One bracket carries two spray manifolds behind the sheet-steel air tower of a sprayer, in the machine's middle plane. From the top edge of the tower's rear plate, which is 3 mm sheet in S235, the lower manifold's mounting face is 60 mm behind the plate, with M6 threads 55 and 90 mm below that edge, and the upper one's is 180 mm behind, with threads 65 and 100 mm above it; both faces look rearward and lie between two upright barrels that leave a gap of 24 mm. Each manifold weighs 3 kg with its full hoses and is shaken at up to 3 g, in spray and weather, on 40 machines a year.

The 24 mm gap settles the width: a 22 mm strip passes between the barrels with 1 mm on each side. So narrow a bracket has to get its strength from thickness, and 8 mm is chosen.

The strip starts level from a pad on the tower's plate, turns up to the first manifold, steps back and turns up again to the second. One folded piece thus offers both mounting faces, 120 mm apart, with 6.6 mm holes for the bolts. The three bends have an inside radius of 15 mm, nearly twice the thickness.

The worst place is the foot. Shaken fore and aft at 3 g, each manifold pushes with 88 N, about 140 and 295 mm above it, which gives 38 N m. Their weight, 60 and 180 mm behind the plate, adds 7 N m, and the strip's own 0.73 kg, shaken likewise, 4.5 N m: 50 N m in all. On 22 × 8²/6 = 235 mm³ that is 210 MPa. S355 keeps this at 60% of its yield. Strip and pad are laser-cut from it; the strip is folded and welded to the pad, the pad is welded to the tower, and all is painted.

The tower's plate can't bear this foot by itself. With its welds the foot acts like a stiff boss of about 13 mm radius, and straight on the sheet it would cause roughly M/(r t²) = 50 000/(13 × 3²) = 430 MPa, nearly twice the yield of S235. So the foot stands on a pad of 100 × 100 × 6 mm, centred on it and welded all round to the plate, and the strip begins 6 mm behind the plate. The foot then bends the pad at 50 000/(13 × 6²) = 107 MPa, and the pad, 50 mm from its middle to its edge, bends the sheet at 50 000/(50 × 3²) = 111 MPa, under half the yield of S235. The pad weighs 0.47 kg, which brings the bracket to 1.2 kg.

The part in build123d (millimetres):

```python
"""Manifold strip, welded to its pad. The origin lies on the rear face of the tower's plate, level with the underside of the strip's foot, 157 mm below the plate's top edge;
y points forward and z up. The heights in MANIFOLD_AT, STRIP_FOOT, STRIP_STEP and STRIP_TOP are above the ground."""

from build123d import *

MANIFOLD_AT = ((-60, 1400), (-180, 1555))
MANIFOLD_BOLTS = (45, 80)
STRIP_W, STRIP_T, STRIP_R, STRIP_FOOT, STRIP_STEP, STRIP_TOP = 22, 8, 15, 1378, 1515, 1760
FOOT_PAD = (100, 6)  # side and thickness; spreads the foot's load over the tower's 3 mm plate
CUT = Mode.SUBTRACT


def outline(points):
    """A face through corners (x, y) or (x, y, radius)."""
    face = Face(Wire.make_polygon([p[:2] for p in points]))
    for x, y, radius in (p for p in points if len(p) == 3):
        face = face.fillet_2d(radius, [face.vertices().sort_by_distance((x, y, 0))[0]])
    return face if face.normal_at().Z > 0 else -face


def rectangle(x0, x1, y0, y1, radius=0):
    return [(x, y, radius) if radius else (x, y) for x, y in ((x0, y0), (x1, y0), (x1, y1), (x0, y1))]


def pad(points, thickness, plane=Plane.XY, mode=Mode.ADD):
    extrude(plane * outline(points), thickness, dir=plane.z_dir, mode=mode)


def boss(d, start, end, mode=Mode.ADD):
    way = Vector(end) - Vector(start)
    add(Solid.make_cylinder(d / 2, way.length, Plane(start, z_dir=way)), mode=mode)


def drill(d, start, end):
    boss(d, start, end, CUT)


def flange(plane, a, b, t, leg, angle=90, radius=None):
    """Bends a flange from the edge a to b of a sheet that lies on plane, to the left of that edge. leg is its flat length,
    or its outline from the middle of the bend's end. Gives the flange's own plane."""
    radius, a, b = radius or t, plane.from_local_coords(a), plane.from_local_coords(b)
    along, normal, half = (b - a).normalized(), plane.z_dir, (b - a).length / 2
    axis = Axis(a + normal * (t + radius if angle > 0 else -radius), along * (-1 if angle > 0 else 1))
    revolve(Face(Wire.make_polygon([a, b, b + normal * t, a + normal * t])), axis, abs(angle))
    turn = lambda v: v.rotate(Axis((0, 0, 0), axis.direction), abs(angle))
    child = Plane(axis.position + turn((a + b) / 2 - axis.position), x_dir=-along, z_dir=turn(normal))
    pad(leg if isinstance(leg, list) else rectangle(-half, half, 0, leg), t, child)
    return child


t, r, half, ((low_y, low_z), (high_y, high_z)) = STRIP_T, STRIP_R, STRIP_W / 2, MANIFOLD_AT
runs = ((STRIP_STEP - STRIP_FOOT - 2 * r - t, 90), (low_y - high_y - 2 * r - t, -90), (STRIP_TOP - STRIP_STEP - r - t, 90))
side, pad_t = FOOT_PAD
with BuildPart() as strip:
    pad(rectangle(-side / 2, side / 2, (t - side) / 2, (t + side) / 2), pad_t, Plane.XZ)  # cut separately; centred on the foot
    plane, reach = Plane.XY.rotated((0, 0, 180)), -low_y - r
    pad(rectangle(-half, half, pad_t, reach), t, plane)  # the strip begins on the pad
    for length, angle in runs:
        plane, reach = flange(plane, (half, reach), (-half, reach), t, length, angle, r), length
    for y, z in MANIFOLD_AT:
        for up in MANIFOLD_BOLTS:
            drill(6.6, (0, y - t, z + up - STRIP_FOOT), (0, y, z + up - STRIP_FOOT))

result = strip.part
```
